The outlet of an acrylic flowmeter needs a sound thread for a metal hose fitting, G1/8 with 7.5 mm of thread. Acrylic cracks if a fitting is tightened in it, so design an insert that takes the fitting and seals in the block.

All depths are from the block's back face. The bore is 14 mm, 13 deep, with a recess of 18.5 mm, 2 deep, at its mouth. A 0.5 mm chamfer leads from the recess into the bore. A 2 mm gas passage enters the bottom of the bore on its axis. A steel strap 1.2 mm thick is then screwed over the back. Its opening is 18.5 mm wide and cut off by two flats 14.4 mm apart. The strap has to hold the insert in and take the fitting's tightening torque.

The gas is dry argon, oxygen, nitrogen or air at up to 1 bar gauge, and oxygen calls for clean, grease-free parts. Two a machine, 400 a year.

The acrylic should feel neither thread nor torque, so the insert only slides into it. An O-ring seals it, and the strap does the holding.

The spigot is 13.92 mm across and reaches 12 mm into the block. Its groove, 11.7 mm at the root, squeezes a 1.5 mm cord to 1.15 in the 14 mm bore, or by 23%. Gas pushes outward with 0.1 x 154 = 15 N. An 18 mm collar, 2 mm thick, fills the recess and bears on the strap, whose flats are too close to let it by.

Behind the collar a tail of 6 mm passes through the strap. Its flats, 14 mm apart, lock in the opening and take the torque.

The G1/8 thread starts in the tail, which gives it length without a deeper block. Its drilling stops 0.8 mm short of the O-ring groove, so the groove is cut in solid metal around the 2 mm passage.

Free-cutting brass suits turning and fine threads. The insert is nickel plated, then cleaned for oxygen.

CAD program (build123d, mm):

```python
"""Port insert."""

from build123d import *

SIDES = (-1, 1)
HANGING = (Align.CENTER, Align.CENTER, Align.MAX)
FLIP = Rot(180, 0, 0)
PITCH = {2.5: 0.45, 3: 0.5, 4: 0.7, 5: 0.8, 6: 1}  # ISO 261
EDGE = 0.3
GLAND_W = 2
PIPE_D, PIPE_PITCH, PIPE_DEPTH = 9.73, 0.907, 8.5  # G1/8, ISO 228
SLIDING_PLAY = 0.08
METER_D = 43
PASSAGE = 2
INSERT_D = 14
INSERT_L = 12
INSERT_GLAND_D = 11.7
INSERT_HEAD = 18
INSERT_COLLAR = 2
INSERT_TAIL = 6
INSERT_FLATS = 14
PORT_GLAND = 7 - METER_D


def block(x0, x1, y0, y1, z0, z1, mode=Mode.ADD):
    with Locations(((x0 + x1) / 2, (y0 + y1) / 2, (z0 + z1) / 2)):
        Box(abs(x1 - x0), abs(y1 - y0), abs(z1 - z0), mode=mode)


def disc(d, z0, z1, mode=Mode.ADD):
    with Locations((0, 0, (z0 + z1) / 2)):
        Cylinder(d / 2, abs(z1 - z0), mode=mode)


def spots(place, points, z=0):
    return [place * Pos(x, y, z) for x, y in points]


def holes(place, points, d, depth):
    """Holes that go in against the z of place."""
    with Locations(*spots(place, points)):
        Cylinder(d / 2, depth, align=HANGING, mode=Mode.SUBTRACT)


def hole(place, d, depth):
    holes(place, [(0, 0)], d, depth)


def tap_drill(d, pitch=None):
    return round(20 * (d - (pitch or PITCH[d]))) / 20


def tapped(place, points, d, depth, pitch=None):
    """Blind threads, drilled three pitches deeper."""
    holes(place, points, d, depth)
    holes(place, points, tap_drill(d, pitch), depth + 3 * (pitch or PITCH[d]))


def turned(*points, place=Location(), mode=Mode.ADD):
    """Revolves an outline of (diameter, z) about the z of place."""
    with BuildSketch(Plane(place * Plane.XZ.location)) as section:
        Polygon(*[(d / 2, z) for d, z in points], align=None)
    revolve(section.sketch, Axis(place), mode=mode)


def neck(d, width, z):
    """A turned groove from z upward."""
    turned((d, z), (2 * d, z), (2 * d, z + width), (d, z + width), mode=Mode.SUBTRACT)


def spanner_flats(across, z0, z1):
    for s in SIDES:
        block(-across, across, s * across / 2, s * across, z0, z1, Mode.SUBTRACT)


def meter_insert(length, glands):
    """Goes in from the back of the block, toward +z, and takes a G1/8 fitting. The block's front is z = 0; its back face, from which depths are given, is z = -METER_D."""
    d, back, end = INSERT_D - SLIDING_PLAY, -METER_D, length - METER_D
    turned((0, back), (d, back), (d, end - EDGE), (d - 2 * EDGE, end), (0, end))
    disc(INSERT_HEAD, back - INSERT_TAIL, back + INSERT_COLLAR)
    spanner_flats(INSERT_FLATS, back - INSERT_TAIL, back)
    for z in glands:
        neck(INSERT_GLAND_D, GLAND_W, z - GLAND_W / 2)
    tapped(Pos(0, 0, back - INSERT_TAIL) * FLIP, [(0, 0)], PIPE_D, PIPE_DEPTH, PIPE_PITCH)
    hole(Pos(), PASSAGE, METER_D)


with BuildPart() as insert:
    meter_insert(INSERT_L, [PORT_GLAND])

result = insert.part
```
